Design the upright that joins a rover's wheel drive to the arm above it. Datum: the wheel's centre; "in" is distance toward the rover.

- Wheel: 127.5 mm radius, its side at 50 in.
- Drive, on the wheel's side: a 66 mm pilot seats at 58 in. Six M4 screws on a 54 mm circle, first at 30° from horizontal, come from the inner side. The motor and its leads need a 42 mm opening.
- Cover, inner side: seats at 64 in, 95 mm across, six M3 on an 87 mm circle, same angles.
- Arm: 56 mm wide, its underside 157.5 up, from 56 to 90 in. Four M5 screws come down at 18 to each side, 64 and 82 in.
- Cable clip: one M4 screw in either edge, 116 up and 78.5 in.

At the ground: 330 N up, 90 N sideways, 314 N fore and aft. One design serves both sides. Twelve a year.

Beside the wheel there is room only for a plate, while the arm's two rows of screws need depth. So the post is an 8 mm plate that thickens to 34 mm above the cover. It is milled from 7075-T6 plate in two set-ups, and the edge holes are tapped in a jig.

The foot is a 105 mm disc that backs the cover. A recess of 66 mm, 2 mm deep, locates the drive round the 42 mm opening. The plate's wheel side is at 56 mm, 6 mm clear of the wheel.

Above the disc the plate is 56 × 8 mm. About 217 mm above the ground, the side and upward loads bend it with 90 × 0.217 + 330 × 0.06 = 39 N m, or 66 MPa; the fore-aft push adds 68 N m across its width, or 16 MPa.

Between 90 and 112 mm up it slopes out to full depth, with a 9 mm fillet. A pocket 22 mm deep lightens the head from the wheel's side and stays below the M5 threads. Both edges have a clip thread, so the post fits either side; each drilled hole ends 2.75 mm short of the pocket.

The model, in build123d:

```python
"""Leg post, about the wheel's centre: x fore and aft, y up, z away from the rover, so that 56 in is z = -56."""

import math
from dataclasses import dataclass
from build123d import *

PITCH = {2: 0.4, 3: 0.5, 4: 0.7, 5: 0.8, 6: 1, 7: 0.75, 8: 1.25, 9: 0.5, 12: 1.75, 16: 1.5}
CLEAR = {2: 2.4, 3: 3.4, 4: 4.5, 5: 5.5, 6: 6.6, 8: 9}
NY = (0, -1, 0)
PZ = (0, 0, 1)
NZ = (0, 0, -1)
ON_FOOT = (Align.CENTER, Align.CENTER, Align.MIN)
CUT = Mode.SUBTRACT
LEAD = 0.4  # lead-in chamfer


@dataclass
class Holes:
    """Like holes: their mouths, the way in, and "drill", "tap" or "ream"; seat is a counterbore, sink a countersink, floor the depth of a core that runs on."""
    at: list
    along: tuple
    d: float
    depth: float
    kind: str = "drill"
    through: bool = False
    seat: tuple = (0, 0)
    sink: float = 0
    floor: float = 0

    @property
    def core(self):
        return {"drill": self.d, "ream": round(self.d - 0.2, 1), "tap": round(self.d - PITCH.get(self.d, 0) + 0.001, 1)}[self.kind]

    @property
    def core_depth(self):
        return self.depth if self.through else self.floor or self.depth + {"drill": 0, "ream": 1, "tap": 2.5 * PITCH.get(self.d, 0)}[self.kind]

    def heads(self, lift=0):
        return [facing(Vector(p) + Vector(self.along) * (self.seat[1] - lift), -Vector(self.along)) for p in self.at]

    def threads(self):
        return [thread(self.d, p, Vector(p) + Vector(self.along) * self.depth) for p in self.at]


def clearance(at, along, size, depth, **more):
    return Holes(at, along, CLEAR[size], depth, through=True, **more)


def tapped(at, along, size, depth, through=False):
    return Holes(at, along, size, depth, "tap", through)


def thread(d, start, end, male=False, pitch=None):
    return {"male": male, "d": d, "pitch": pitch or PITCH[d], "from": list(start), "to": list(end)}


def polar(r, angle, z=0):
    return r * math.cos(math.radians(angle)), r * math.sin(math.radians(angle)), z


def circle_of(count, pcd, z, start=0):
    return [polar(pcd / 2, start + 360 * k / count, z) for k in range(count)]


def facing(at, way):
    return Location(Plane(origin=at, z_dir=way))


def rod(d, z0, z1, at=(0, 0, 0), way=PZ, mode=Mode.ADD):
    with Locations(facing(Vector(at) + Vector(way) * z0, way)):
        Cylinder(d / 2, z1 - z0, align=ON_FOOT, mode=mode)


def both(size, middle=0):
    return middle - size / 2, middle + size / 2


def drill(*groups):
    for h in groups:
        with Locations(*[facing(p, h.along) for p in h.at]):
            Cylinder(h.d / 2, h.depth, align=ON_FOOT, mode=CUT)
            if h.core_depth > h.depth:
                Cylinder(h.core / 2, h.core_depth, align=ON_FOOT, mode=CUT)
            if h.seat[0]:
                Cylinder(h.seat[0] / 2, h.seat[1], align=ON_FOOT, mode=CUT)
            if h.sink:
                Cone(h.sink / 2, h.d / 2, (h.sink - h.d) / 2, align=ON_FOOT, mode=CUT)


BAND_R = 123
GROUSER_H = 4.5
AXLE_Z = BAND_R + GROUSER_H
MOTOR_PCD = 19
MOTOR_BOSS = 14
MOTOR_PLATE = 2.5
CUP_BORE = 11
SHIM_T = 0.15  # diamond friction shim under each cup: its six M3 then hold three times the peak torque
FIT = 0.04  # comes off a plain pilot
CUP_FIT = 0.005
MOUNT_WALL = 1.5  # of a motor mount, which slides into its carrier greased; the Oldham coupling takes up its play


@dataclass
class CupSet:
    """Catalogue sizes of a strain wave cup set, the height of its output face, and the bore that its wave generator passes."""
    od: float
    width: float
    pcd: float
    screws: int
    cup: float
    pitch_d: float
    boss: float
    boss_t: float
    boss_pcd: float
    hub: float
    hub_rise: float
    floor: float
    hub_gap: float
    bore: float
    pilot: float = 0

    def __post_init__(self):
        self.seat = self.floor + self.cup
        self.back = self.seat + self.width
        self.plate = self.back + self.hub_rise + self.hub_gap
        self.motor = self.plate + MOTOR_PLATE
        self.set_screw = self.back + self.hub_rise / 2
        self.spline_holes = Holes(circle_of(self.screws, self.pcd, self.seat), PZ, 3.5, self.width, through=True)
        self.spline_threads = tapped(circle_of(self.screws, self.pcd, self.back), PZ, 3, 7)
        self.face = self.floor - SHIM_T
        self.boss_holes = Holes(circle_of(6, self.boss_pcd, self.face), PZ, 3.5, SHIM_T + self.boss_t, through=True)
        self.cup_threads = tapped(circle_of(6, self.boss_pcd, self.face), NZ, 3, 5.7)
        self.washer_top = self.floor + 5
        self.washer_holes = clearance(circle_of(6, self.boss_pcd, self.washer_top), NZ, 3, self.washer_top - self.floor - self.boss_t)
        self.motor_holes = clearance(circle_of(4, MOTOR_PCD, self.plate, 45), PZ, 2, MOTOR_PLATE)
        self.shaft_tip = self.seat + 0.5 - self.motor
        self.shaft_thread = tapped([(0, 0, self.shaft_tip)], PZ, 3, 6)
        self.washer = [(CUP_BORE - CUP_FIT, self.floor - 3, LEAD), (CUP_BORE - CUP_FIT, self.floor + self.boss_t), (self.boss, self.floor + self.boss_t, 0.3),
                       (self.boss, self.washer_top, 0.3), (0, self.washer_top), (0, self.floor - 3)]
        self.socket_end = self.floor - 4
        self.socket = [(CUP_BORE, self.face, LEAD), (CUP_BORE, self.socket_end), (0, self.socket_end)]
        self.room = self.bore - 2 * MOUNT_WALL

    def mount(self, flange_d, seat, top):
        """A flanged sleeve with the motor on its floor. The carrier's bore guides it before the wave generator meets the cup."""
        return [(self.bore - FIT, self.plate, LEAD), (self.bore - FIT, seat), (flange_d, seat, 0.3), (flange_d, top, LEAD), (self.room, top, LEAD),
                (self.room, self.motor), (MOTOR_BOSS, self.motor, 0.3), (MOTOR_BOSS, self.plate)]


CUP_17 = CupSet(60, 6.5, 54, 12, 21.4, 43.18, 27.2, 3.5, 19, 18.8, 4.6, floor=0.5, hub_gap=2.5, bore=45)
STEER_SHOULDER = 324
STEER_FOOT = -23
LEG_IN, LEG_PLATE, LEG_OUT, LEG_RECESS = 56, 8, 90, 2  # the leg's faces, from the wheel's middle
CARRIER_D = 66
CARRIER_BORE = CUP_17.room
CARRIER_PCD = 54
COVER_PCD = 87
ARM_Z = STEER_SHOULDER + STEER_FOOT
LEG_W = 56
ARM_BOTTOM = -18
ARM_REBATE = 2
POST_RING, POST_TAPER, POST_BLEND, POST_POCKET = 105, (90, 112), 9, 22
POST_TOP = ARM_Z + ARM_BOTTOM + ARM_REBATE - AXLE_Z
POST_SCREWS = [(x, y) for x in both(36) for y in (LEG_IN + 8, LEG_OUT - 8)]
POST_ARM_THREADS = tapped([(x, POST_TOP, -y) for x, y in POST_SCREWS], NY, 5, 11)
POST_DRIVE_HOLES = clearance(circle_of(6, CARRIER_PCD, -LEG_IN - LEG_PLATE, 30), PZ, 4, LEG_PLATE)
POST_COVER_THREADS = tapped(circle_of(6, COVER_PCD, -LEG_IN - LEG_PLATE, 30), PZ, 3, LEG_PLATE, True)
POST_CLIP_THREADS = {side: tapped([(side * LEG_W / 2, POST_TAPER[1] + 4, -LEG_OUT + 11.5)], (-side, 0, 0), 4, 7.5) for side in (1, -1)}

back = -LEG_IN - LEG_PLATE
with BuildPart() as post:
    with BuildSketch(Plane.XY.offset(back)) as plate:
        Circle(POST_RING / 2)
        Rectangle(LEG_W, POST_TOP, align=(Align.CENTER, Align.MIN))
        fillet(plate.vertices().filter_by(lambda v: 1 < v.Y < POST_RING / 2), POST_BLEND)
    extrude(amount=LEG_PLATE)
    with BuildSketch(Plane.YZ):
        Polygon((POST_TAPER[0], back), (POST_TAPER[1], -LEG_OUT), (POST_TOP, -LEG_OUT), (POST_TOP, back), align=None)
    extrude(amount=LEG_W / 2, both=True)
    fillet(post.edges().filter_by(Axis.X).filter_by(lambda e: abs(e.center().Y - POST_TAPER[0]) < 0.1), POST_BLEND)
    rod(CARRIER_D, -LEG_IN - LEG_RECESS, -LEG_IN, mode=CUT)
    chamfer(post.faces().sort_by(Axis.Z)[-1].inner_wires()[0].edges(), LEAD)
    rod(CARRIER_BORE, back, -LEG_IN, mode=CUT)
    with BuildSketch(Plane.XY.offset(-LEG_IN)):  # lightening pocket toward the wheel
        with Locations((0, POST_TAPER[1] + 12)):
            RectangleRounded(LEG_W - 24, 28, 8.5)
    extrude(amount=-POST_POCKET, mode=CUT)
    drill(POST_ARM_THREADS, POST_DRIVE_HOLES, POST_COVER_THREADS, *POST_CLIP_THREADS.values())

result = post.part
```
